A pull starter's rope pulley, 40,000 a year, driven anticlockwise, seen from the engine. Depths in mm behind its face.

- Runs on a greased nylon post: 10 mm across from 13.6 to 17 deep, then 13 mm, growing to 13.3 at 32. A 12.5 mm washer at 13.6 retains it.
- Two pawls close to 23 mm diameter, push 10.5 to 14 mm from the axis, 3 to 10 deep, and clear a 16 mm radius. One alone may push with 434 N.
- Winds 650 to 850 mm of 3 mm rope, centred 17.5 deep, inside a 60 mm drum; holds its knot against 200 N.
- A spiral spring lies 25 to 33 deep, eye 18.7 mm; its inner hook reaches radius 7.2. Its cup, with a 20.5 mm hole, starts at 23.4. Turning backward must not damage the hook.
- The spring is preloaded with the rope.
- Up to 80 °C.

Low friction on a nylon post and a complex shape point to moulded acetal. Two side slides form the groove.

The groove is 6.2 mm wide on a 38 mm core and takes two ropes side by side. Three layers hold 749 mm, and the 58 mm flanges leave about 1 mm to the drum. The knot sinks into a curved pocket beside the hub.

Towards the engine, a hollow hub carries two opposed lugs. One pawl on a 3.5 x 7 mm patch presses with 18 MPa. The trailing corners are rounded for the pawls to ride over, and the lugs are cored from behind to keep the walls even.

The bores are 0.3 mm over the post, and the step between them leaves 0.4 mm of end float under the washer. The rear hub, 18.4 mm across, enters the spring's eye. Its slot has an undercut face that draws the hook round, and a ramp that lifts it out in reverse. A notch in the rim holds a loop of rope while the preload is wound on.

The part in FreeCAD (millimetres):

```python
"""Pulley."""

import math

import FreeCAD as App
import Part
from FreeCAD import Vector

DRAFT, FINE_DRAFT = 1, 0.6
WALL = 2
RIB_TOP = -33
POST_D, POST_SHOULDER, SPIGOT_D, POST_TOP = 13, -17, 10, -13.6
ROPE_Z = -17.5
PULLEY_R, PULLEY_FRONT, PULLEY_BACK = 29, -12.5, -22.5
CORE_R, GROOVE = 19, 6.2
HUB_D, HUB_BORE, HUB_TOP = 22.5, 18.5, -2
LUG_ANGLE, LUG_TIP, LUG_WIDTH, LUG_HOLE_AT, LUG_HOLE = 98, 14.5, 9.7, 12.2, 1.8
NOTCH_ANGLE, NOTCH_R, NOTCH_WIDTH = 143, 26, 5
KNOT_POCKET_R, KNOT_POCKET_SPAN = (11.6, 17), (-43, 63)
KNOT_Y, ROPE_HOLE, KNOT_FLOOR = 3, 3.8, 1.6
ARBOR_R, ARBOR_FOOT, ARBOR_LEAD, PLAY, END_FLOAT = 9.2, RIB_TOP + 0.6, (1.2, 2), 0.3, 0.4
HOOK_RAMP, HOOK_SLOT = [(6.4, 204), (8.1, 225), (9.5, 256)], 8.3  # the ramp (radius, angle) runs out of the bore; the slot's height
LUG_CORE = (5.3, 2.7)
PULLEY_RIBS, RIB = (130, 170, 210, 250), 1.4
STRIP = 0.3
CUP_R = 26
COILS = [(36, 0.33), (7, 0.64)]  # half turns, and how far each moves inward
HOOK_R = 1.4
INNER_HOOK_ANGLE = 105


def lean(height, angle=DRAFT):
    return height * math.tan(math.radians(angle))


def polar(r, angle):
    return r * math.cos(math.radians(angle)), r * math.sin(math.radians(angle))


def turn(body, angle):
    return body.rotated(Vector(0, 0, 0), Vector(0, 0, 1), angle)


def line(start, end):
    return Part.LineSegment(start, end).toShape()


def arc(start, middle, end):
    return Part.Arc(start, middle, end).toShape()


def rounded(points, *fillets, z=0):
    """A polygon with rounded corners; each fillet is (radius, corner, ...)."""
    radii = {corner: radius for radius, *corners in fillets for corner in corners}
    vertices = [Vector(x, y, z) for x, y in points]
    bends = []
    for k, corner in enumerate(vertices):
        if points[k] not in radii:
            bends.append((corner, None, corner))
            continue
        radius = radii[points[k]]
        back = (vertices[k - 1] - corner).normalize()
        ahead = (vertices[(k + 1) % len(vertices)] - corner).normalize()
        half = back.getAngle(ahead) / 2
        reach = radius / math.tan(half)
        middle = corner + (back + ahead).normalize() * (radius / math.sin(half) - radius)
        bends.append((corner + back * reach, middle, corner + ahead * reach))
    edges = []
    for k, (start, middle, end) in enumerate(bends):
        edges.append(line(bends[k - 1][2], start))
        if middle is not None:
            edges.append(arc(start, middle, end))
    return Part.Wire(edges)


def inset(points, distance):
    """The corners of a counterclockwise polygon after all its sides move inward."""
    moved = []
    for k, (x, y) in enumerate(points):
        x0, y0 = points[k - 1]
        x1, y1 = points[(k + 1) % len(points)]
        before, after = math.atan2(y - y0, x - x0), math.atan2(y1 - y, x1 - x)
        shift = distance / math.cos((after - before) / 2)
        middle = (before + after) / 2
        moved.append((x - shift * math.sin(middle), y + shift * math.cos(middle)))
    return moved


def slot_wire(length, width, z):
    """A slot along x, centred on the z axis."""
    r = width / 2
    x = length / 2 - r
    a, b, c, d = Vector(-x, -r, z), Vector(x, -r, z), Vector(x, r, z), Vector(-x, r, z)
    return Part.Wire([
        line(a, b), arc(b, Vector(x + r, 0, z), c),
        line(c, d), arc(d, Vector(-x - r, 0, z), a),
    ])


def sector(inner, outer, start, end, z, height, draft):
    """A ring sector that starts at z and narrows by the draft along its height."""
    middle = (start + end) / 2
    wires = []
    for grow, level in ((0, z), (-lean(abs(height), draft), z + height)):
        r1, r2 = inner - grow, outer + grow
        a1, a2 = (math.degrees(math.asin(grow / r)) for r in (r1, r2))
        a, b = Vector(*polar(r1, start - a1), level), Vector(*polar(r2, start - a2), level)
        c, d = Vector(*polar(r2, end + a2), level), Vector(*polar(r1, end + a1), level)
        wires.append(Part.Wire([
            line(a, b), arc(b, Vector(*polar(r2, middle), level), c),
            line(c, d), arc(d, Vector(*polar(r1, middle), level), a),
        ]))
    return Part.makeLoft(wires, True, True)


def rope_hole():
    """From the groove into the knot pocket; its mouth is rounded for the rope."""
    r = ROPE_HOLE / 2
    throat = (CORE_R - 0.9, r)
    section = rounded(
        [(CORE_R - 4, 0), (CORE_R - 4, r), throat, (CORE_R + 0.1, r + 1), (CORE_R + 0.1, 0)],
        (1.5, throat),
    )
    hole = Part.Face(section).revolve(Vector(0, 0, 0), Vector(1, 0, 0), 360)
    return hole.translated(Vector(0, KNOT_Y, ROPE_Z))


def knot_pocket():
    return sector(*KNOT_POCKET_R, *KNOT_POCKET_SPAN, PULLEY_FRONT, PULLEY_BACK + KNOT_FLOOR - PULLEY_FRONT, DRAFT)


def make_pulley():
    foot, seat = ARBOR_FOOT, POST_TOP - END_FLOAT
    bore, eye, hub, cup = (POST_D + PLAY) / 2, (SPIGOT_D + PLAY) / 2, HUB_D / 2, HUB_BORE / 2
    web, inner = PULLEY_FRONT - WALL, CORE_R - WALL
    groove_front, groove_back, flare = ROPE_Z + GROOVE / 2, ROPE_Z - GROOVE / 2, lean(PULLEY_R - CORE_R)
    section = rounded(
        [
            (eye, seat), (eye + 0.03, POST_SHOULDER + 0.4), (eye + 0.4, POST_SHOULDER), (bore, POST_SHOULDER),
            (bore + lean(POST_SHOULDER - foot, FINE_DRAFT), foot),
            (ARBOR_R - ARBOR_LEAD[0], foot), (ARBOR_R - 0.1, foot + ARBOR_LEAD[1]),
            (ARBOR_R + 0.05, seat - WALL), (hub - 1, seat - WALL), (hub + 0.5, web),
            (inner, web), (inner + 0.15, PULLEY_BACK), (PULLEY_R, PULLEY_BACK),
            (PULLEY_R, groove_back - flare), (CORE_R, groove_back), (CORE_R, groove_front),
            (PULLEY_R, groove_front + flare), (PULLEY_R, PULLEY_FRONT), (hub + 0.2, PULLEY_FRONT),
            (hub, HUB_TOP), (cup, HUB_TOP), (cup - 0.2, seat),
        ],
        (0.9, (PULLEY_R, PULLEY_FRONT), (cup - 0.2, seat)),
        (0.8, (CORE_R, groove_back), (CORE_R, groove_front), (inner, web)),
        (0.3, (hub, HUB_TOP), (cup, HUB_TOP), (bore + lean(POST_SHOULDER - foot, FINE_DRAFT), foot), (bore, POST_SHOULDER)),
    )
    upright = Part.Face(section).rotated(Vector(0, 0, 0), Vector(1, 0, 0), 90)
    pulley = upright.revolve(Vector(0, 0, 0), Vector(0, 0, 1), 360)

    # drive lugs; the engine's pawls ride over the rounded trailing corner
    lug_foot = PULLEY_FRONT - 0.5
    wires = []
    for grow, z in ((lean(HUB_TOP - lug_foot), lug_foot), (0, HUB_TOP)):
        root, tip, side = cup + 0.6 - grow, LUG_TIP + grow, LUG_WIDTH / 2 + grow
        wires.append(rounded(
            [(root, -side), (tip, -side), (tip, side), (root, side)],
            (1.5 + grow, (tip, -side)),
            (0.4 + grow, (tip, side)),
            z=z,
        ))
    lug = Part.makeLoft(wires, True, True)
    pulley = pulley.fuse(turn(lug, LUG_ANGLE)).fuse(turn(lug, LUG_ANGLE + 180))
    # lugs cored from behind
    shrink = 2 * lean(HUB_TOP - seat, FINE_DRAFT)
    core = Part.makeLoft(
        [
            slot_wire(*LUG_CORE, seat - WALL),
            slot_wire(LUG_CORE[0] - shrink, LUG_CORE[1] - shrink, HUB_TOP - WALL),
        ],
        True, True,
    )
    core = turn(core, 90).translated(Vector(LUG_HOLE_AT - 0.3, 0, 0))
    hole = Part.makeCylinder(LUG_HOLE / 2, 1, Vector(LUG_HOLE_AT, 0, HUB_TOP - 1))
    for angle in (LUG_ANGLE, LUG_ANGLE + 180):
        pulley = pulley.cut(turn(core, angle)).cut(turn(hole, angle))

    # ribs and the walls of the knot pocket
    height = web + 0.2 - PULLEY_BACK
    pulley = pulley.fuse(
        sector(
            KNOT_POCKET_R[0] - 1.2, inner + 1, KNOT_POCKET_SPAN[0] - 6, KNOT_POCKET_SPAN[1] + 6,
            PULLEY_BACK, height, -FINE_DRAFT,
        )
    )
    wires = []
    for grow, z in ((0, PULLEY_BACK), (lean(height, FINE_DRAFT), PULLEY_BACK + height)):
        x1, x2, y = ARBOR_R - 1 - grow, inner + 1 + grow, RIB / 2 + grow
        wires.append(rounded([(x1, -y), (x2, -y), (x2, y), (x1, y)], z=z))
    rib = Part.makeLoft(wires, True, True)
    for angle in PULLEY_RIBS:
        pulley = pulley.fuse(turn(rib, angle))
    pulley = pulley.cut(knot_pocket()).cut(rope_hole())

    # notch that holds the rope while the spring is tensioned
    grow = lean(GROOVE, 3)
    notch = Part.makeLoft(
        [
            slot_wire(3 * NOTCH_WIDTH, NOTCH_WIDTH, ROPE_Z),
            slot_wire(3 * NOTCH_WIDTH + 2 * grow, NOTCH_WIDTH + 2 * grow, ROPE_Z + GROOVE),
        ],
        True, True,
    )
    notch = notch.translated(Vector(NOTCH_R + 1.5 * NOTCH_WIDTH, 0, 0))
    pulley = pulley.cut(turn(notch, NOTCH_ANGLE))

    # slot for the spring's hook: an undercut driving face, and a ramp that lifts the hook out if the pulley turns backward
    nose = HOOK_R - STRIP / 2 - 0.08
    root, corner = (
        tuple(inner_leg().multVec(Vector(x, HOOK_R - nose, 0)))[:2]
        for x in (1.3, -nose * math.tan(math.radians(INNER_HOOK_ANGLE / 2)))
    )
    ramp = [polar(*point) for point in HOOK_RAMP]
    outline = [root, corner, (corner[0], HOOK_R), (-2 * ARBOR_R, HOOK_R), polar(2 * ARBOR_R, HOOK_RAMP[1][1] + 31), *reversed(ramp)]
    outline[4] = polar(2 * ARBOR_R, HOOK_RAMP[1][1])
    wires = []
    for shrink, z in ((0, foot), (lean(HOOK_SLOT, FINE_DRAFT), foot + HOOK_SLOT)):
        points = inset(outline, shrink)
        # both rounded corners point into the slot, so they grow as it narrows
        wires.append(rounded(points, (nose + shrink, points[1]), (5 + shrink, points[-2]), z=z))
    return pulley.cut(Part.makeLoft(wires, True, True)).removeSplitter()


def coil_radii():
    """Where the strip's middle crosses the x axis, from the outside in."""
    radii = [CUP_R - STRIP / 2]
    for count, step in COILS:
        radii += [radii[-1] - step * (k + 1) for k in range(count)]
    return radii


def inner_leg():
    """Where the inner hook's straight leg starts; x runs along it."""
    bend = App.Placement(
        Vector(HOOK_R - coil_radii()[-1], 0, 0),
        App.Rotation(Vector(0, 0, 1), INNER_HOOK_ANGLE - 90),
    )
    return bend * App.Placement(Vector(0, -HOOK_R, 0), App.Rotation())


result = make_pulley()
Part.show(result)
```
